In a small gearbox this shaft carries a slipping wheel and drives the next one. Heights are from the gearbox datum plane. Two 683 bearings with 3 mm bores hold it at 2.5 to 5.5 mm and 17 to 20 mm. A brass wheel with a 4 mm bore sits at 10.5 to 13 mm and must be able to turn on the shaft. A 0.5 mm steel washer on each side of it must turn with the shaft; the washers have 4.1 mm holes with a flat 1.7 mm from centre. Below them come a wave spring, 1.7 mm high when fitted, and a 2 mm high M4 × 0.5 nut, which squeeze the set with 12 N. The shaft drives a 48-tooth wheel of module 0.5, shifted −0.3, at 15 mm centres and 13.9 to 16.4 mm height, with a 4:1 reduction. Torque is limited to 16 N mm. Twenty are needed each year.

The clutch needs a fixed face to push against. The pinion supplies it: its teeth start at 13.5 mm, directly above the upper washer, so no collar or clip is needed. It has 12 teeth for the 4:1 reduction, shifted +0.3 against undercut, and is cut in one piece with the shaft.

Below it the shaft is 3.97 mm, on which the wheel's 4 mm bore turns with 0.03 mm of play. A flat 1.6 mm from the axis runs the length of this seat and keys both washers. M4 × 0.5 thread is cut on this seat from its lower shoulder up to 10 mm. Its root radius is about 1.69 mm, so the flat lies just below the thread and the washers pass over it. The fine pitch makes the spring setting easy to adjust.

Stainless 303 is turned, milled for the flat and hobbed. The 2.99 mm journals are ground last and slide in their bearings, with 0.05 mm of end play at each shoulder.

The model, in FreeCAD:

```python
"""Second layshaft."""

import math
import FreeCAD as App
import Part
from FreeCAD import Vector

MODULE = 0.5
PINION_TEETH = 12
SHIFT = 0.3
BACKLASH = 0.04
PINION_D = MODULE * (PINION_TEETH + 2 + 2 * SHIFT)
GEAR_W, GEAR_Z = 2.5, (6.2, 10.5, 13.9)
GEAR_BORES, PRESS = (4, 4, 6), 0.025  # first and third wheel: H7/s6, reamed and ground
CLUTCH_WASHER = (4.1, 12, 0.5)
CLUTCH_FLAT = 1.6
CLUTCH_PLAY = 0.03
SMALL_BEARING = (3, 7, 3, 4.3)
RING_SLIDE = 0.01
END_PLAY = 0.05
BREAK = 0.2
FLOOR_Z = 5.5
COVER_Z = 17
SMALL_JOURNAL = SMALL_BEARING[0] - RING_SLIDE
LOWER_JOURNAL, UPPER_JOURNAL = (SMALL_JOURNAL, FLOOR_Z - 2.8, FLOOR_Z + END_PLAY), (SMALL_JOURNAL, COVER_Z - END_PLAY, COVER_Z + 2.8)
PINION_Z = [(6, 9), (GEAR_Z[0] + GEAR_W, 13.3), (GEAR_Z[1] + GEAR_W + CLUTCH_WASHER[2], 16.5)]
WHEEL_SEATS = (GEAR_BORES[0] + PRESS, GEAR_BORES[1] - CLUTCH_PLAY, GEAR_BORES[2] + PRESS)
LAYSHAFTS = [[LOWER_JOURNAL, (WHEEL_SEATS[k], LOWER_JOURNAL[2], PINION_Z[k + 1][0]), (PINION_D, *PINION_Z[k + 1]), (4, PINION_Z[k + 1][1], UPPER_JOURNAL[1]), UPPER_JOURNAL] for k in (0, 1)]


def polar(r, angle):
    a = math.radians(angle)
    return Vector(r * math.cos(a), r * math.sin(a), 0)


def half_section(points):
    """A face to revolve about Z, from (radius, z)."""
    return Part.Face(Part.makePolygon([Vector(r, 0, z) for r, z in [*points, points[0]]]))


def shaft_profile(steps, chamfers=None):
    """(radius, z) along a stepped shaft, with every outside corner broken."""
    points, sizes = [], [0, *(s[0] for s in steps), 0]
    for k, (d, z0, z1) in enumerate(steps):
        c = (chamfers or {}).get(k, BREAK)
        points += [(d / 2 - c, z0), (d / 2, z0 + c)] if d - sizes[k] > 2 * c else [(d / 2, z0)]
        points += [(d / 2, z1 - c), (d / 2 - c, z1)] if d - sizes[k + 2] > 2 * c else [(d / 2, z1)]
    return points


def solid_section(profile):
    return half_section([(0, profile[0][1]), *profile, (0, profile[-1][1])])


def spline(points):
    curve = Part.BSplineCurve()
    curve.interpolate(points)
    return curve.toShape()


def gear_outline(module, teeth, shift, backlash):
    """Involute teeth of 20 degrees, one of them on X."""
    pitch = module * teeth / 2
    base, root, tip = pitch * math.cos(math.radians(20)), pitch - (1.25 - shift) * module, module * (teeth / 2 + 1 + shift)

    def roll(r):
        a = math.acos(min(base / r, 1))
        return math.degrees(math.tan(a) - a)

    def half(r):
        return math.degrees((math.pi / 2 + 2 * shift * math.tan(math.radians(20)) - backlash / module) / teeth) + roll(pitch) - roll(r)

    radii, step, edges = [root + (tip - root) * k / 5 for k in range(6)], 360 / teeth, []
    for a in (k * step for k in range(teeth)):
        edges += [
            spline([polar(r, a - half(r)) for r in radii]),
            Part.Arc(polar(tip, a - half(tip)), polar(tip, a), polar(tip, a + half(tip))).toShape(),
            spline([polar(r, a + half(r)) for r in radii[::-1]]),
            Part.Arc(polar(root, a + half(root)), polar(root, a + step / 2), polar(root, a + step - half(root))).toShape(),
        ]
    return Part.Face(Part.Wire(edges))


def pinion_shaft(steps):
    d, z0, z1 = steps[2]
    section = solid_section(shaft_profile([*steps[:2], (4.6, z0, z1), *steps[3:]], {2: 0.5}))
    core = section.revolve(Vector(0, 0, 0), Vector(0, 0, 1), 360)
    outline = gear_outline(MODULE, PINION_TEETH, SHIFT, BACKLASH).translated(Vector(0, 0, z0))
    return core.fuse(outline.extrude(Vector(0, 0, z1 - z0))).removeSplitter()


d, z0, z1 = LAYSHAFTS[1][1]
shaft = pinion_shaft(LAYSHAFTS[1])
shaft = shaft.cut(Part.makeBox(d, d, z1 - z0, Vector(CLUTCH_FLAT, -d / 2, z0)))

result = shaft.removeSplitter()
Part.show(result)
```
